Gears and free rollers of a pool robot turn on the posts of its right side frame. Owners take this outer cover off to change the track. Datum: floor, midway between the axles; x outward, places as (y, z); mm.

- Three hollow posts end at x 179.3 with bores of 13.5: (−51, 25.5), (0, 25.5), (64.6, 64.7). Their ends want support.
- The pinion turns at (41, 106) and ends at x 179.0. Its open bore is 9.6 at the mouth, 15.5 deep. It pushes sideways with up to 270 N, shared with a bearing further in.
- The idler gear, the free rollers and the track's pulley, which turns on the pinion, end at x 179.0 too. Only this cover keeps them on.
- Fixing: one 2.9 screw into a post at (0, 62) that ends at x 175.
- Brush hubs of radius 35.5 turn at (±130, 46), level with the cover.
- The track runs up to x 178.8; its band's centre lies 36 from the axles, 20 from the pinion and 23.5 from the lower posts.
- Sun, knocks, 20,000 a year.

One screw can't hold a long plate steady, so spigots locate it and the screw only keeps it on. Three of them, 13.3 mm thick and 4 mm long, enter the posts and tie their free ends together. A fourth, 9.2 mm thick and 9 mm long, enters the pinion's bore and serves as its outer bearing.

The plate is 3 mm of ASA, moulded flat and drawn along the axles without slides. Its edge follows the track, half a millimetre inside the band's centre line, apart from a notch at the bottom. Round each axle it is cut back to a radius of 37 mm, which leaves 1.5 mm to the turning brush hubs. The sharp horns that this would leave beside the wheels are cut off blunt.

The screw sits in a well, so its head lies below the face. Two low ribs on the inside stiffen the plate on both sides of it. The spigots are hollow, which keeps sink marks off the visible face.

CAD program (CadQuery, mm):

```python
"""Right cover. The program's x and y are the brief's y and z; its z is the brief's x and runs outward."""

import math
import cadquery as cq

WALL = 3
DRAFT = 0.6
AXLE_Z = 46
FRONT_AXLE, REAR_AXLE = (-130, AXLE_Z), (130, AXLE_Z)
AXLES = (FRONT_AXLE, REAR_AXLE)
APEX = (41, 106)
GUIDES = ((-51, 25.5), (0, 25.5))
CLEAR = {2.9: 3.2, 3.5: 3.9, 4.2: 4.6}
TRACK_T = 2
RIB_H = 1
WHEEL_R, PULLEY_R = 36, 20  # to the middle of the track's band
GUIDE_R = GUIDES[0][1] - RIB_H - TRACK_T / 2  # the guide rollers press the track down to the floor
GUIDE_POST_D, PULLEY_POST_D = 18, 13.6
COVER_X = 179.3
COVER_SCREW, COVER_POST_X = (0, 62), 175
COVER_MARKS = ((-111, 82), (-5, 101), (39, 26), (78, 55))
HUB_R = 35.5
MODULE = 2
PINION_TEETH, PINION_SHIFT, IDLER_TEETH, WHEEL_TEETH = 12, 0.3, 35, 33


def tan(degrees):
    return math.tan(math.radians(degrees))


def polar(r, degrees, centre=(0, 0)):
    return centre[0] + r * math.cos(math.radians(degrees)), centre[1] + r * math.sin(math.radians(degrees))


def heading(start, end):
    return math.degrees(math.atan2(end[1] - start[1], end[0] - start[0]))


def pins(places, d, start, end, draft=DRAFT):
    """Round bosses or cores: diameter d at start, narrowing toward end by the draft."""
    height = abs(end - start)
    pin = cq.Solid.makeCone(
        d / 2, d / 2 - height * tan(draft), height, cq.Vector(0, 0, 0), cq.Vector(0, 0, end - start)
    )
    return cq.Workplane("XY", origin=(0, 0, start)).pushPoints(places).eachpoint(lambda loc: pin.moved(loc), True)


def triangle(wheel, apex, guide, z=0):
    """The outline round both wheels, the apex pulley and the guide rollers, with these radii, drawn in (y, z)."""
    circles = [(FRONT_AXLE, wheel), *((centre, guide) for centre in GUIDES), (REAR_AXLE, wheel), (APEX, apex)]
    normals = []
    for (a, ra), (b, rb) in zip(circles, circles[1:] + circles[:1]):
        normals.append(heading(a, b) - math.degrees(math.acos((ra - rb) / math.dist(a, b))))
    sketch = cq.Workplane("XY", origin=(0, 0, z)).moveTo(*polar(wheel, normals[-1], FRONT_AXLE))
    for k, (centre, r) in enumerate(circles):
        after, next_r = circles[(k + 1) % len(circles)]
        middle = normals[k - 1] + (normals[k] - normals[k - 1]) % 360 / 2
        sketch = sketch.threePointArc(polar(r, middle, centre), polar(r, normals[k], centre))
        sketch = sketch.lineTo(*polar(next_r, normals[k], after))
    return sketch.close()


def pitch_r(teeth, shift=0):
    return MODULE * (teeth / 2 + shift)


def idler_centre():
    """The idler gear stands under the track, where it meshes with both the pinion and the rear wheel."""
    near, far = (pitch_r(IDLER_TEETH) + r for r in (pitch_r(PINION_TEETH, PINION_SHIFT), pitch_r(WHEEL_TEETH)))
    apart = math.dist(APEX, REAR_AXLE)
    return polar(near, heading(APEX, REAR_AXLE) - math.degrees(math.acos((near ** 2 + apart ** 2 - far ** 2) / (2 * near * apart))), APEX)


face = COVER_X + WALL
cover = (
    triangle(WHEEL_R - 0.5, PULLEY_R - 0.5, GUIDE_R - 0.5, COVER_X)
    .extrude(WALL)
    .cut(cq.Workplane("XY", origin=(0, 0, COVER_X)).pushPoints(AXLES).circle(HUB_R + 1.5).extrude(WALL))
)
notches = [
    # blunt the four horns beside the wheels
    *(
        [(way * 106, 0), (way * 170, 0), (way * 170, 100), (way * 119, 100), (way * 119, AXLE_Z), (way * 106, AXLE_Z)]
        for way in (-1, 1)
    ),
    [(33, 0), (51, 22), (76, 22), (100, 0)],
]
for points in notches:
    cover = cover.cut(cq.Workplane("XY", origin=(0, 0, COVER_X)).polyline(points).close().extrude(WALL))
cover = (
    cover.edges("|Z")
    .edges(cq.selectors.BoxSelector((30, 0, COVER_X), (95, 25, face)))
    .fillet(4)
    .faces(">Z")
    .edges()
    .chamfer(0.7)
)

# Round recesses over pulley and guide rollers, and small marks
cover = (
    cover.cut(pins([APEX], 34, face, face - 1, 50))
    .union(pins([APEX], 24, face - 1, face - 0.5, 50))
    .cut(pins(GUIDES, 26, face, face - 0.7, 50))
    .cut(pins(COVER_MARKS, 4.5, face, face - 0.4, 60))
    .cut(pins([APEX], 4.5, face - 0.5, face - 0.9, 60))
)

# Spigots for the pinion's bore and the frame's posts, and the well of the centre screw
posts = [*GUIDES, idler_centre()]
cover = (
    cover.union(pins([APEX], PULLEY_POST_D - 4.4, COVER_X, COVER_X - 9, 0.5))
    .cut(pins([APEX], PULLEY_POST_D - 8, COVER_X - 9, COVER_X))
    .union(pins(posts, GUIDE_POST_D - 4.7, COVER_X, COVER_X - 4, 2))
    .cut(pins(posts, GUIDE_POST_D - 8, COVER_X - 4, COVER_X))
    .union(pins([COVER_SCREW], 10, COVER_X, COVER_POST_X))
    .cut(pins([COVER_SCREW], 6, face, COVER_POST_X + 2))
    .cut(cq.Workplane("XY", origin=(*COVER_SCREW, COVER_POST_X)).circle(CLEAR[2.9] / 2).extrude(2))
)
for y, length in ((-45, 82), (27, 46)):
    rib = (
        cq.Workplane(cq.Plane((y, COVER_SCREW[1], COVER_X + 0.5), (1, 0, 0), (0, 0, -1)))
        .placeSketch(cq.Sketch().rect(length, 1.5).vertices().fillet(0.5))
        .extrude(3.5, taper=DRAFT)
    )
    cover = cover.union(rib)

result = cover
```
